A servo measures its arm's angle with a potentiometer, and any looseness between the two shows up as wander in the steering. Your part joins them.

The output gear has a pocket in its underside: a slot with round ends, 6 x 4.4 mm and 1.8 mm deep, with a 3.8 mm bore going on from its floor. Take its open face as zero. The potentiometer's 3 mm shaft comes in from that side, on the same axis, and ends 0.2 mm short of the pocket's floor. Over its last 2 mm it has two flats, 1.4 mm apart, parallel to the slot's long side.

The part turns 90 degrees each way and carries only the potentiometer's friction. It is fitted to the gear first; then both are lowered over the shaft. There is grease nearby. 50,000 a year, please, with no adjustment at assembly.

Zero play without adjustment is the whole task. A plain slot with 0.1 mm of clearance on flats 1.4 mm apart would let the shaft turn about 2 degrees each way.

So the body is made loose and small ribs do the gripping. Outside, it is 5.9 x 4.3 mm, with six ribs that stand 0.09 mm tight in the pocket. Inside, the slot is 1.5 x 3.2 mm, and four round ribs close on the flats, again 0.09 mm tight. Ribs crush easily, so the push is light and moulding tolerances disappear in them.

Acetal suits this: it is springy, slippery and untroubled by grease, and the load is only friction. Moulding forms all the ribs at once.

The part fills the pocket's 1.8 mm depth. Its upper edge is chamfered to enter the gear; the slot's lower edge is chamfered, and the inner ribs taper at their lower ends, so the shaft finds its way in unseen.

CAD program (FreeCAD, mm):

```python
"""Coupler."""

import FreeCAD as App
import Part
from FreeCAD import Vector
from math import radians, tan

LEAD_IN = 0.3
PLASTIC_GRIP = 0.09
COUPLER_L, COUPLER_W, COUPLER_H = 6, 4.4, 1.8
CRUSH_W, CRUSH_Y, CRUSH_PLAY = 0.6, 0.75, 0.1  # crush ribs take all play out of the way to the potentiometer
POT_SHAFT_D = 3
POT_FLATS = 1.4


def lean(height, angle):
    return height * tan(radians(angle))


def box(length, width, height, y=0):
    """A box that stands on z = 0, centred on x = 0 and on y."""
    return Part.makeBox(length, width, height, Vector(-length / 2, y - width / 2, 0))


def slot(length, width, height):
    """A round-ended block, length along y, that stands on z = 0."""
    r = width / 2
    y = length / 2 - r
    wire = Part.Wire([
        Part.LineSegment(Vector(r, -y, 0), Vector(r, y, 0)).toShape(),
        Part.Arc(Vector(r, y, 0), Vector(0, y + r, 0), Vector(-r, y, 0)).toShape(),
        Part.LineSegment(Vector(-r, y, 0), Vector(-r, -y, 0)).toShape(),
        Part.Arc(Vector(-r, -y, 0), Vector(0, -y - r, 0), Vector(r, -y, 0)).toShape(),
    ])
    return Part.Face(wire).extrude(Vector(0, 0, height))


coupler = slot(COUPLER_L + PLASTIC_GRIP, COUPLER_W + PLASTIC_GRIP, COUPLER_H)
top_edges = [e for e in coupler.Edges if e.CenterOfMass.z > COUPLER_H - 0.01]
coupler = coupler.makeChamfer(LEAD_IN, top_edges)

# relieved all round, but for six ribs that grip the pocket
relief = slot(COUPLER_L - CRUSH_PLAY, COUPLER_W - CRUSH_PLAY, COUPLER_H).multiFuse([
    box(CRUSH_W, 2 * COUPLER_L, COUPLER_H),
    box(2 * COUPLER_W, CRUSH_W, COUPLER_H, -CRUSH_Y),
    box(2 * COUPLER_W, CRUSH_W, COUPLER_H, CRUSH_Y),
]).removeSplitter()
coupler = coupler.common(relief).removeSplitter()

# slot, with four pointed ribs that grip the shaft's flats
coupler = coupler.cut(box(POT_FLATS + CRUSH_PLAY, POT_SHAFT_D + 0.2, COUPLER_H))
slot_edges = [
    e for e in coupler.Edges
    if abs(e.CenterOfMass.z) < 0.01 and e.CenterOfMass.Length < POT_SHAFT_D / 2 + 0.2
]
coupler = coupler.makeChamfer(LEAD_IN, slot_edges)

ribs = []
rib_x = (POT_FLATS - PLASTIC_GRIP + CRUSH_W) / 2
for y in (-CRUSH_Y, CRUSH_Y):
    shank = Part.makeCylinder(CRUSH_W / 2, COUPLER_H - 2 * LEAD_IN, Vector(rib_x, y, 2 * LEAD_IN))
    point = Part.makeCone(CRUSH_W / 2 - lean(LEAD_IN, 30), CRUSH_W / 2, LEAD_IN, Vector(rib_x, y, LEAD_IN))
    rib = shank.fuse(point)
    ribs += [rib, rib.rotated(Vector(0, 0, 0), Vector(0, 0, 1), 180)]
coupler = coupler.multiFuse(ribs).removeSplitter()

result = coupler
Part.show(result)
```
